Please design the lower anchor for a robot's cable harness, under the cast base. Origin: the waist axis, on the base's underside, with y toward the rear.

The base is open below. At y = 108 its opening is 118 mm wide, and a recess 168 mm long, 20 mm wide and 5 mm deep crosses it, with M4 threads at x ±70. Nothing may stand below the underside, as the base sits on a flat table. The harness comes forward at x = 30 and must be tied at y = 88, lying on the upper side, about 24 mm wide. From there it coils up to the waist, which turns ±240°. Allow a 50 N tug up or down. 25 a year.

The tie point hangs over an opening, so something has to bridge it. A flat strip of 152 × 16 mm lies in the recess and spans the opening, and a tongue 30 mm wide, 3 mm wider than the harness at each side, reaches 26 mm forward from it to y = 74. The tie at y = 88 falls well within the tongue.

Stainless 2 mm thick is enough. A 50 N tug at x = 30 bends the strip most just beside the tongue: 14.3 N × 85 mm / (16 × 2² / 6) = 114 MPa, about half of what 304 stands. The strip lies against the floor of the 5 mm recess, which leaves 3 mm below it for low button heads.

One laser cut makes the outline with its 3 mm corners and the two 4.5 mm holes. There is nothing to fold, and tumbling takes off the edges that would chafe the cables.

The part in CadQuery (millimetres):

```python
"""Harness bar. z = 0 is the bar's own underside, 3 mm above the base's; x and y run from the waist axis."""

import cadquery as cq

CLEAR = {2: 2.4, 3: 3.4, 4: 4.5, 5: 5.5, 6: 6.6, 8: 9, 12: 14}
HARNESS_WIDE = 30
BAR, BAR_Y, BAR_TONGUE, BASE_TIE = (152, 16, 2), 108, 26, (30, 88, 15)  # long, wide, thick; the tie's x and y, and the cables' height

(long, wide, thick), (x, _, _) = BAR, BASE_TIE
reach = wide / 2 + BAR_TONGUE

tongue = (
    cq.Workplane("XY", origin=(x, BAR_Y - reach / 2, 0))
    .box(HARNESS_WIDE, reach, thick, centered=(True, True, False))
    .edges("|Z")
    .fillet(3)
)
bar = (
    cq.Workplane("XY", origin=(0, BAR_Y, 0))
    .box(long, wide, thick, centered=(True, True, False))
    .edges("|Z")
    .fillet(3)
    .union(tongue)
    .faces(">Z")
    .workplane(origin=(0, BAR_Y, thick))
    .pushPoints([(s * (long / 2 - 6), 0) for s in (-1, 1)])
    .hole(CLEAR[4])
)

result = bar
```
